One upright shaft carries the power of a toy robot to its wheels below and its display gears above. Heights are in mm from the shaft's lower end.

- Crown gear, blind bore 1.92: 0 to 3.7.
- A turret swivels freely on the shaft, bore 2.2: 3.9 to 8.1.
- Gearbox bearings, bore 2.15: 8.4 to 11.8 and 16.8 to 22.2.
- Driven gear, bore 2.32, pushed on from below: 12 to 16. It must stop at its height without a gauge.
- Top pinion, blind bore 1.92, pressed on after the gearbox is closed: 22.7 to 26.
- Torque is 20 mN m running and 55 with the motor stalled, at 130 rpm. Stalled, the pinion is pushed sideways with 18 N at 25.3, the crown with 12 N at −2.
- All gears turn with the shaft, and the line has hand presses only.

Make 200,000 a year, for dry indoor use.

Two millimetres is enough: at stall the crown's push bends it with up to 32 × 12 × 10.4 / (π × 2³) = 160 MPa, which drawn steel wire bears.

The driven gear sits in mid-shaft, so its seat is 2.4 mm thick. Its 2.32 mm bore slides over the 2 mm lower end and grips only at the last 4 mm. There it stops on a collar of 3.6 mm, 0.6 thick, which sets its height without a gauge. The collar ends at 16.6, 0.2 mm below the upper bearing.

Seat and collar are upset from 2 mm wire by cold heading. Turning would start from 3.6 mm bar and cut most of it away, which doesn't pay at 200,000 a year. Knurls are rolled on afterwards under the three hubs, and the shaft is nickel-plated. The ends have 0.3 mm chamfers to enter the blind bores, and the 26 mm length lets crown and top pinion bottom on them.

The model, in build123d:

```python
"""Main shaft."""

import math
from build123d import *

SHAFT_D = 2
SHAFT_LEAD = 0.3
SEAT_D, COLLAR_D, COLLAR = 2.4, 3.6, 0.6  # a gear in mid-shaft passes over the end's knurl onto a wider seat, and stops on a collar
CASE_TOP = 25.1
THRUST = 0.2
GEAR_HIGH = 4
MAIN_GEAR_Z = SECOND_Z = CASE_TOP + THRUST
MAIN_SHAFT_Z, MAIN_SHAFT_LONG, SPIN_SHAFT_Z, SPIN_SHAFT_LONG = 13.3, 26, 17.4, 15.5


def turned(profile, at=(0, 0), mode=Mode.ADD):
    """Revolves the (radius, z) profile about the upright through at."""
    with BuildSketch(Plane((*at, 0), x_dir=(1, 0, 0), z_dir=(0, -1, 0))) as section:
        Polygon(*profile, align=None)
    revolve(section.sketch, Axis((*at, 0), (0, 0, 1)), mode=mode)


def shaft_outline(long, seat=None, collar=None):
    """Radius and height along a shaft with chamfered ends. Its seat runs from the first height given to the collar, which lies at the second."""
    r, steps = SHAFT_D / 2, []
    if seat:
        way = math.copysign(1, collar - seat)
        steps = [(r, seat), (SEAT_D / 2, seat + way * SHAFT_LEAD), (SEAT_D / 2, collar), (COLLAR_D / 2, collar), (COLLAR_D / 2, collar + way * COLLAR), (r, collar + way * COLLAR)][:: int(way)]
    return [(0, 0), (r - SHAFT_LEAD, 0), (r, SHAFT_LEAD), *steps, (r, long - SHAFT_LEAD), (r - SHAFT_LEAD, long), (0, long)]


def shaft(*sizes):
    with BuildPart() as rod:
        turned(shaft_outline(*sizes))
    return rod.part


MAIN_SHAFT, SPIN_SHAFT = ((long, MAIN_GEAR_Z - z, MAIN_GEAR_Z + GEAR_HIGH - z) for long, z in ((MAIN_SHAFT_LONG, MAIN_SHAFT_Z), (SPIN_SHAFT_LONG, SPIN_SHAFT_Z)))

result = shaft(*MAIN_SHAFT)
```
